- Holds the drive piston and hand button of an air valve, and links them to its pilot valve.
- Datum: foot of the body's end face, on the centre line; x outward, z up.
- Body (y, z): M2 threads at 5.7, 21.2 and −5.7, 2.8; 1.6 mm locating holes at −5.7, 21.2 and 5.7, 11.8; supply air at 0, 4.7.
- Piston: 11 mm seal, axis z 16.5, rests at x 5.2, moves 3.4 mm inward; 67 N at 7 bar.
- Pilot, on the outer face: supply z 4.7, output z 9.5; 1.6 mm thread-forming screws at ±3.3, 7.1.
- Button: upright, 1.5 mm travel. Up, it joins pilot output to piston; down, supply to piston. Rings: z 6.2 for a 2.8 mm bore, z 13 for 3.35 mm. Head 4.6 mm; spring 4.4 mm, from z 17; 1 mm retaining pin at z 26.7.
- Width at most 16 mm. 200,000 a year.

Cylinder, button bore and air ways all have to meet, so one glass-filled PBT moulding carries them. Every way is cored to size, and no drilling follows.

The cylinder is 11 mm wide and 5.2 deep, and its floor stops the piston. Two moulded dowels enter the body's locating holes and centre it on the spool.

The button's bore stands at x 8.3. Cores from above and below meet in its 2.8 mm waist, at the way to the piston. That way opens at z 7.1, above the lower ring, which moves down and so never rubs across it. From there the air runs to the body's face, along a short link inside the gasket, and back to a riser that breaks into the corner of the cylinder's floor.

Bore and riser are open at the foot for their cores. Each is shut by a steel ball with the plastic heat staked round it, and air pressure pushes the ball onto that collar.

The part in CadQuery (millimetres):

```python
"""Piston housing. The mouth of each seat is heat staked round its ball, and the air presses the ball on that collar."""

from math import radians, tan
import cadquery as cq

DRAFT = 0.6
SLOPE = tan(radians(DRAFT))
AXIS_Z = 16.5
CYLINDER_D = 11
CYLINDER_L = 5.2
CAP_W = 15.5
CAP_H = 24
HOUSING_L = 12.2
HOUSING_RISE = 2
COVER_SCREWS = [(-5.7, 21.2), (5.7, 2.8)]
HOUSING_SCREWS = [(-y, z) for y, z in COVER_SCREWS]
DOWELS, DOWEL_D, DOWEL_L = [(-5.7, 21.2), (5.7, 11.8)], 1.6, 1.5  # centre the cylinder on the spool's bore
HOUSING_GRIP = 8.8
TOWER_X, TOWER_W, TOWER_TOP, TOWER_LEAN = (2.5, 11.4), 10.5, 29.5, 1.2
BUTTON_X = 8.3
BUTTON_D = 4.6
PIN_X = 3.4
PIN_Z = 26.7
STEM_BORE = 3.35
WAIST_D = 2.8
BALL_D = 3.5
BUTTON_SEAT = 17
SUPPLY_Z, DRIVE_Z, OUTPUT_Z, WAY_D = 4.7, 7.1, 9.5, 0.8  # pilot air ways
FEED_AT, FEED_TOP, FEED_D, FEED_BALL = (5.45, -2.8), 12.8, 1.15, 1.5  # the drive air rises into the corner of the cylinder's floor
FEED_BALL_Z, STAKE_DEPTH, STAKE_D = 1, 0.5, (4.2, 1.6)  # the hollows that the hot staking tips leave under the two balls
WAIST_L = 2.7
BEAD = 1
GASKET_SEAT = 1
PILOT_W = 10
PILOT_SCREWS = [(-3.3, 7.1), (3.3, 7.1)]
PILOT_HOLE = (1.25, 4.8)  # diameter and depth, cored for the thread-forming screws


def turned(profile):
    """A solid of revolution about Z from (radius, height) corners."""
    return cq.Workplane("XZ").polyline(profile).close().revolve(360, (0, 0, 0), (0, 1, 0))


def window(u0, u1, v0, v1, radius=0.5):
    return (
        cq.Sketch()
        .push([((u0 + u1) / 2, (v0 + v1) / 2)])
        .rect(u1 - u0, v1 - v0)
        .reset()
        .vertices()
        .fillet(radius)
    )


def across(x=0):
    """A workplane square to X."""
    return cq.Workplane("YZ", origin=(x, 0, 0))


def along_x(solid, z=0):
    return solid.rotate((0, 0, 0), (0, 1, 0), 90).translate((0, 0, z))


def head_seats(screws, d, mouth):
    """Counterbores that open to the nearer side."""
    mouths = [(y + (d if y > 0 else -d) / 2, z) for y, z in screws]
    seats = across(HOUSING_GRIP).pushPoints(screws).circle(d / 2).extrude(HOUSING_L)
    return seats.union(across(HOUSING_GRIP).pushPoints(mouths).rect(d, mouth).extrude(HOUSING_L))


def housing_ways(grow=0):
    """The supply way's mouth, and the link from the drive way to the cylinder's feed."""
    width = 1.2 + 2 * grow
    supply = across().center(0, SUPPLY_Z).circle(0.65 + grow).extrude(GASKET_SEAT)
    link = across().center(FEED_AT[1] / 2, DRIVE_Z).slot2D(abs(FEED_AT[1]) + width, width).extrude(GASKET_SEAT)
    return supply.union(link)


def button_bore():
    """Two core pins meet at the drive way, where no ring passes. Supply air lies under the waist, the pilot's output above it."""
    plug, waist, stem, half = BALL_D / 2 - 0.02, WAIST_D / 2, STEM_BORE / 2, WAIST_L / 2
    return turned([
        (0, 0), (plug, 0), (plug, DRIVE_Z - half - 0.75), (waist, DRIVE_Z - half), (waist, DRIVE_Z + half), (stem - 0.04, DRIVE_Z + half + 0.3),
        (stem + 0.03, BUTTON_SEAT - 0.3), (stem + 0.15, BUTTON_SEAT), (BUTTON_D / 2, BUTTON_SEAT), (BUTTON_D / 2 + 0.15, TOWER_TOP), (0, TOWER_TOP),
    ]).translate((BUTTON_X, 0, 0))


def core_pin(root, tip, y, z, d=WAY_D):
    """A drafted hole along X, of that diameter at its tip."""
    pin = turned([(0, root), (d / 2 + SLOPE * abs(tip - root), root), (d / 2, tip), (0, tip)])
    return along_x(pin, z).translate((0, y, 0))


def feed_riser():
    """Cored from below, and shut there by a ball."""
    seat, r = FEED_BALL / 2 - 0.008, FEED_D / 2
    riser = turned([(0, 0), (seat, 0), (seat, 2), (r + SLOPE * FEED_TOP, 2.5), (r, FEED_TOP), (0, FEED_TOP)])
    return riser.translate((*FEED_AT, 0))


def staked_collar(ball, z):
    return (
        cq.Workplane("XY", origin=(0, 0, STAKE_DEPTH))
        .circle(ball / 2 + 0.1)
        .extrude(z - STAKE_DEPTH)
        .cut(cq.Workplane("XY", origin=(0, 0, z)).sphere(ball / 2))
    )


def housing_blank():
    crest = CAP_H + HOUSING_RISE
    housing = across().placeSketch(window(-CAP_W / 2, CAP_W / 2, 0, TOWER_TOP, 0.6)).extrude(HOUSING_L, taper=DRAFT)

    # shoulders that rise toward the solenoid
    above = (
        cq.Workplane("XZ")
        .polyline([(0, CAP_H), (TOWER_X[1], crest), (HOUSING_L, CAP_H), (HOUSING_L, TOWER_TOP), (0, TOWER_TOP)])
        .close()
        .extrude(CAP_W, both=True)
    )
    housing = (
        housing.cut(above)
        .edges()
        .filter(lambda e: CAP_H + 0.5 < e.Center().z < crest - 0.5 and e.Length() > TOWER_X[1])
        .fillet(0.6)
    )

    foot = window(*TOWER_X, -TOWER_W / 2, TOWER_W / 2, 0.6)
    top = window(TOWER_X[0] + TOWER_LEAN, TOWER_X[1] - 0.1, 0.1 - TOWER_W / 2, TOWER_W / 2 - 0.1, 0.6)
    tower = (
        cq.Workplane("XY", origin=(0, 0, CAP_H - 0.2))
        .placeSketch(foot, top.moved(cq.Location(cq.Vector(0, 0, TOWER_TOP - CAP_H + 0.2))))
        .loft(ruled=True)
    )
    housing = housing.union(tower).faces(">Z").edges().fillet(0.3)

    # steps beside the pilot's pad
    sides = [(-CAP_W / 2, 0), (CAP_W / 2, 0)]
    for width, height in ((CAP_W - PILOT_W, 12.8), (9.4, 9)):
        housing = housing.cut(across(HOUSING_L).pushPoints(sides).rect(width, height).extrude(-1.4))

    housing = (
        housing.cut(head_seats(HOUSING_SCREWS, 4.2, 2.6))
        .cut(across().pushPoints(HOUSING_SCREWS).circle(1.1).extrude(HOUSING_L))
        .union(across().pushPoints(DOWELS).circle(DOWEL_D / 2 - 0.02).extrude(-DOWEL_L))
        .edges("<X")
        .chamfer(0.2)
    )

    r = CYLINDER_D / 2
    cylinder = turned([(0, 0), (r + 0.25, 0), (r + 0.05, 0.35), (r, CYLINDER_L), (0, CYLINDER_L)])
    housing = housing.cut(along_x(cylinder, AXIS_Z))
    housing = housing.cut(housing_ways(BEAD + 0.15))  # gasket seat

    # coring
    housing = housing.cut(across().placeSketch(window(3, 6.3, 1.5, 10)).extrude(5.2, taper=1))
    for pocket in (window(-6.3, -3.6, FEED_TOP + 0.6, 22.4), window(3.6, 6.3, 9.4, 18)):
        housing = housing.cut(across(HOUSING_L).placeSketch(pocket).extrude(-5.5, taper=1))
    # coring beside the feed
    housing = housing.cut(across(HOUSING_L).placeSketch(window(-6.5, -5, 7.6, 12.2)).extrude(-9.5, taper=1))

    housing = housing.cut(button_bore())
    for root, z in ((0, SUPPLY_Z), (0, DRIVE_Z), (HOUSING_L, SUPPLY_Z), (HOUSING_L, OUTPUT_Z)):
        housing = housing.cut(core_pin(root, BUTTON_X, 0, z))
    housing = housing.cut(feed_riser()).cut(core_pin(0, *FEED_AT, DRIVE_Z))
    for y, z in PILOT_SCREWS:
        housing = housing.cut(core_pin(HOUSING_L, HOUSING_L - PILOT_HOLE[1], y, z, PILOT_HOLE[0]))
    # the pin is driven flush with this floor
    return housing.cut(core_pin(0, PIN_X, 0, PIN_Z, 2.3)).cut(core_pin(PIN_X, BUTTON_X, 0, PIN_Z, 0.92))


housing = housing_blank()
for place, z, ball, tip in zip(((BUTTON_X, 0), FEED_AT), (BALL_D / 2, FEED_BALL_Z), (BALL_D, FEED_BALL), STAKE_D):
    hollow = cq.Workplane("XY").center(*place).circle(tip / 2).extrude(STAKE_DEPTH)
    housing = housing.cut(hollow).union(staked_collar(ball, z).translate((*place, 0)))

result = housing
```
